We need a stop between a walking frame's front leg and the sleeve it turns in.

The leg is 25.4 mm outside with a 1.4 mm wall. It has a 6.0 mm hole through both walls, countersunk to 8.2 mm at the rear. The steel sleeve is 27 mm inside and 29 mm outside. Its crosswise slot is 8.7 mm high, and the slot's round ends are 8.5 mm across. The stop stands in this slot and limits the leg's swing.

It can go in only after the leg is inside the sleeve: from the front, through the slot. A 9.5 mm hole in the sleeve gives a tool access from behind. Nothing may rub the sleeve's bore at the rear as the leg turns.

A caught foot presses the stop against the slot's end with 940 N. It must never work loose, rain or not. 100,000 a year.

The rear end has to finish within the 0.8 mm of room between leg and sleeve, which rules out a nut. So this is a semi-tubular rivet of cold-heading steel C10C, headed and plated.

Its 5.9 mm shank passes both walls of the leg. The tail has a 4.3 mm bore and is flared into the rear countersink, where it ends 12.5 mm from the leg's axis, 0.2 mm below the surface at the middle. The leg is round and the flare 7.8 mm across, so at its sides the rim lies √(12.5² + 3.9²) = 13.1 mm from the axis: 0.4 mm proud of the leg, and 0.4 mm clear of the sleeve's bore with the leg centred. The shank is solid at the front wall, where the load comes in: 940/27.3 = 34 MPa in shear.

The head is the stop. At 8 mm across it runs in the 8.7 mm slot and seats in the round ends. It stands 3.8 mm out of the leg, which takes it through the sleeve's wall and 2 mm beyond. The 2.5 mm round on its top starts near the middle of that wall, so the flank is still almost straight where the sleeve bears on it.

The part in FreeCAD (millimetres):

```python
"""Stop pin."""

import FreeCAD as App
import Part
from FreeCAD import Vector

FRAME_D = 25.4
CLOSE = 0.1
STOP_D = 8
STOP_TOP = 16.5
STOP_DOME = 2.5
RIVET_HOLE = 6
RIVET_BORE = 4.3
RIVET_FLOOR = 9
RIVET_END = 12.5
RIVET_SINK = 8.2


def stop_pin_outline():
    """The half section of a semi-tubular rivet: through both walls of the leg, its tail flared into the far one's countersink"""
    head, shank, bore, seat = STOP_D / 2, (RIVET_HOLE - CLOSE) / 2, RIVET_BORE / 2, FRAME_D / 2
    root = shank + (FRAME_D - RIVET_SINK) / 2
    flare = RIVET_END - root
    tail = [(bore, -root - 0.3), (bore + flare - 0.3, -RIVET_END), (shank + flare, -RIVET_END), (shank, -root)]
    return [(0, -RIVET_FLOOR), (bore, -RIVET_FLOOR), *tail, (shank, seat), (head, seat), (head, STOP_TOP), (0, STOP_TOP)]


outline = [Vector(x, 0, z) for x, z in stop_pin_outline()]

section = Part.Face(Part.makePolygon(outline + outline[:1]))
pin = section.revolve(Vector(0, 0, 0), Vector(0, 0, 1), 360)
top_edges = [e for e in pin.Edges if e.BoundBox.ZMin > STOP_TOP - 0.01]
pin = pin.makeFillet(STOP_DOME, top_edges)

result = pin
Part.show(result)
```
